A spring socket hangs under a circuit board and grips a vacuum gauge's anode pin at 3.3 kV. Earthed screw heads stand only 7.15 mm from the axis. The socket needs an insulating surround that also keeps fingers off when the head is unplugged.

Depths below the board's underside:

- socket: 3.6 mm across, base at 1.5 mm, mouth at 9 mm, with a 2 mm stem going up through the board;
- ceramic nose round the pin: 7 mm across, top at 11.5 mm, standing on a disc at 14.5 mm;
- earthed cover with a 12 mm hole: top at 10.9 mm.

The surround should overlap the nose by at least 1.5 mm and enter the hole without touching. The socket's fingers must be free to follow a pin 0.5 mm off centre. Epoxy is later cast round the top 3 mm. The head is plugged on blind.

PTFE insulates well, but resin hardly sticks to it, so the sleeve must be held by its shape. Its closed end is a 1.5 mm floor, trapped between the socket's base and the board. The stem passes through a 2.2 mm hole.

The sleeve is 13.5 mm long. It overlaps the ceramic nose by 2 mm and ends 1 mm short of the disc. A spark has to go down inside and round the lip before it can jump the last 0.5 mm to the cover; to reach the screw heads it must also go up again outside. The socket's mouth lies 4.5 mm inside an 8 mm bore. That does not keep fingers safe from a live socket: a standard test finger, its tip rounded to a 4 mm radius, goes in about 4 mm, and 3.3 kV can jump the 0.5 mm or so that is left. The disc allows less than 1 mm more sleeve, too little to cure this, so the head must carry a warning to disconnect its cable before it is pulled off the pin. The designer of the head's cap is asked for it: a label 40 x 15 mm, just above the hole for the key that loosens the head, reading "Disconnect cable before removing head" in letters 2.5 mm high. The sleeve stays as it is, and a live socket remains unsafe for anyone who ignores the label.

The bore leaves 0.5 mm round the nose and 2.2 mm round the socket, room for the fingers to spread and shift. The outside, 11 mm, clears the cover's hole by 0.5 mm. Both edges of the open end are chamfered 0.3 mm to find nose and hole. The round, plain shape is turned and drilled from rod.

The part in CadQuery (millimetres):

```python
"""Sleeve, open end down at Z = 0; the board's underside is at Z = 13.5."""

import cadquery as cq

EDGE = 0.3  # broken edges of turned pieces
SLEEVE_D, SLEEVE_BORE, SLEEVE_L, SLEEVE_FLOOR, STEM_HOLE = 11, 8, 13.5, 1.5, 2.2

sleeve = (
    cq.Workplane("XY")
    .circle(SLEEVE_D / 2)
    .extrude(SLEEVE_L)
    .faces("<Z")
    .workplane()
    .hole(SLEEVE_BORE, SLEEVE_L - SLEEVE_FLOOR)
    .faces(">Z")
    .workplane()
    .hole(STEM_HOLE)
    .faces("<Z")
    .edges()
    .chamfer(EDGE)
)

result = sleeve
```
